A tube full of sensors is mounted on the end of a gearbox. This piece joins the two and keeps the gearbox's grease and oil out of the tube. 300 a year.

Zero is the mounting face, positive into the gearbox. On that side is a 90 mm bore with a lead-in, and four M5 holes on a 104 mm circle. A rotating nut, 75 mm across, starts at 0, and the sleeve it sits on reaches out to -2 mm.

On the other side the steel tube, 80 mm bore and 92 mm outside, begins at -10 mm and is to be joined permanently. Its outer edge there has a 4 mm bevel for a weld. A 20 mm rod runs through the middle, turning and sliding 115 mm. Its seal is 35 mm outside and 8 mm wide. The tube carries about 2 kg at its far end.

The tube is welded on, so I use S235. Welding pulls a flange out of true, so the faces that must run true, the spigot and the seal's bore, are turned afterwards.

The flange is 118 mm across and 10 mm thick. A short register, 79.7 mm in diameter and 4 mm long, centres the tube for welding. Four 5.5 mm holes take the M5 screws, whose heads just clear the tube's outside. The gap is only 1.75 mm, so the weld fills the tube's bevel and ends flush with its outside; a fillet round the tube would foul the heads.

Toward the gearbox, an 89.92 mm spigot reaches in 10 mm and carries a 3 mm O-ring. It is hollowed to 78 mm, 3 mm deeper than the mounting face, so the nut turns inside it with 1.5 mm all round and the sleeve's end clears by 1 mm.

The rod's seal sits in a 35 mm bore behind that hollow, from -3 to -11 mm, against a 3 mm web. The web's hole is 24 mm, so only the seal touches the rod.

The model, in OpenSCAD:

```openscad
// Tube flange. Its spigot's O-ring and the rod's seal keep the oil out of the sensor tube; the spigot and the seal's bore are turned after welding.

$fn = 180;
eps = 0.01;

TURRET_BEARING = [55, 90, 23, 23, 17.5, 8, 24];
SLIP = 0.08;
TUBE_BORE = 80;
TUBE_FLANGE = 118;
TUBE_FLANGE_T = 10;
TUBE_SCREW_R = 52;
TUBE_SCREWS = [0:90:270];
ROD_D = 20;

// Steps of the groove for a 3 mm O-ring that begins at z on a spigot of d.
function seal_groove(d, z) = [[d, z], [d - 4.8, z + 4]];

ROD_SEAL = [ROD_D, 35, 8];
ROD_SEAL_Y = -11;

// Each contour is its lowest z, then the [diameter, upper z] of each step.
FLANGE_OUTSIDE = [
    -14,
    [TUBE_BORE - 0.3, -TUBE_FLANGE_T],
    [TUBE_FLANGE, 0],
    each seal_groove(TURRET_BEARING[1] - SLIP, 3),
    [TURRET_BEARING[1] - SLIP, 10]
];
FLANGE_BORE = [
    -14,
    [ROD_D + 4, ROD_SEAL_Y],
    [ROD_SEAL[1], ROD_SEAL_Y + ROD_SEAL[2]],
    [78, 10]
];

// Chamfer of step k at its corner towards step n; none at an inner corner.
function chamfer(steps, k, n, way) =
    let (drop = n >= 1 && n < len(steps) ? way * (steps[k][0] - steps[n][0]) / 2 : 9)
    drop > 0.45 ? min(0.5, drop) : 0;

// [radius, z] along a stepped outside (way 1) or bore (way -1), its sharp corners chamfered.
function contour(steps, way = 1) =
    let (points = [
        for (k = [1:len(steps) - 1])
            let (
                r = steps[k][0] / 2,
                z = k == 1 ? steps[0] : steps[k - 1][1],
                end = steps[k][1],
                first = chamfer(steps, k, k - 1, way),
                last = chamfer(steps, k, k + 1, way)
            )
            each [[r - way * first, z], [r, z + first], [r, end - last], [r - way * last, end]]
    ])
    [for (k = [0:len(points) - 1]) if (k == 0 || norm(points[k] - points[max(k - 1, 0)]) > 1e-6) points[k]];

function reversed(points) = [for (k = [len(points) - 1:-1:0]) points[k]];

module turned(outside, bore) {
    rotate_extrude()
        polygon(concat(contour(outside), reversed(contour(bore, -1))));
}

// A through hole from z = 0 downward.
module drill(d, deep) {
    translate([0, 0, -deep - eps])
        cylinder(d = d, h = deep + 2 * eps);
}

difference() {
    turned(FLANGE_OUTSIDE, FLANGE_BORE);
    for (a = TUBE_SCREWS)
        rotate([0, 0, a])
            translate([TUBE_SCREW_R, 0, 0])
                drill(5.5, TUBE_FLANGE_T);
}
```
